The glue tanks have a thin shell of stainless steel 304, 1.9 mm thick, 280 mm outside and 338 high, that works under vacuum. It is safe while it is round, but drums and tools get knocked against it, and a flat spot would cost it strength. We want something round its middle that keeps it round and takes the knocks.

The zone from 70 to 243 mm above the shell's foot is free of fittings. A 6 mm cable runs down the outside there, however, with 3 mm between it and the shell, and it must not rub. The piece can go on before the top flange is fitted, and it stays on for life. Resin is wiped off the outside with a cloth. 120 a year.

A closed hoop stiffens a round shell with the least metal. This one is a plain strip of 304, the shell's own kind of steel, so the two weld together without trouble or rust. It is laser-cut and rolled, and its seam is welded once it sits round the shell.

The cable sets the thickness. Of the 3 mm under it, a 1.9 mm strip and its 0.1 mm gap to the shell take 2, which leaves 1 mm free. That gap is only 0.6 mm of the hoop's length, which rolling and the shrinkage of a seam can use up, so a hoop welded shut beforehand might not go on. It slides down from the top with its seam still open, before the flange closes the way. The shell's own seam is ground flush under it, a strap draws it snug, and then its seam is welded. Short, smooth TIG welds along both edges fix it to the shell, because vacuum pulls the wall inward, and a loose hoop could not hold it.

At 14 mm high it doubles the wall where it sits and is still easy to roll. It fits anywhere in the free zone, and near mid-height it helps most, because base and flange already hold the ends round. It has no holes or folds to catch a cloth, but its two edges stand 2 mm proud of the shell all round, so they are deburred and rounded before rolling.

CAD program (CadQuery, mm):

```python
"""Tank band. Its lower edge is z = 0, and sits 168 above the shell's foot."""

import cadquery as cq

SKIN = 1.9
TANK_R = 140


def rolled(radius, height):
    """A rolled ring of SKIN, its seam toward +y."""
    return cq.Workplane("XY").circle(radius).circle(radius - SKIN).extrude(height)


BAND_H, BAND_R = 14, TANK_R + SKIN + 0.1

band = rolled(BAND_R, BAND_H)

result = band
```
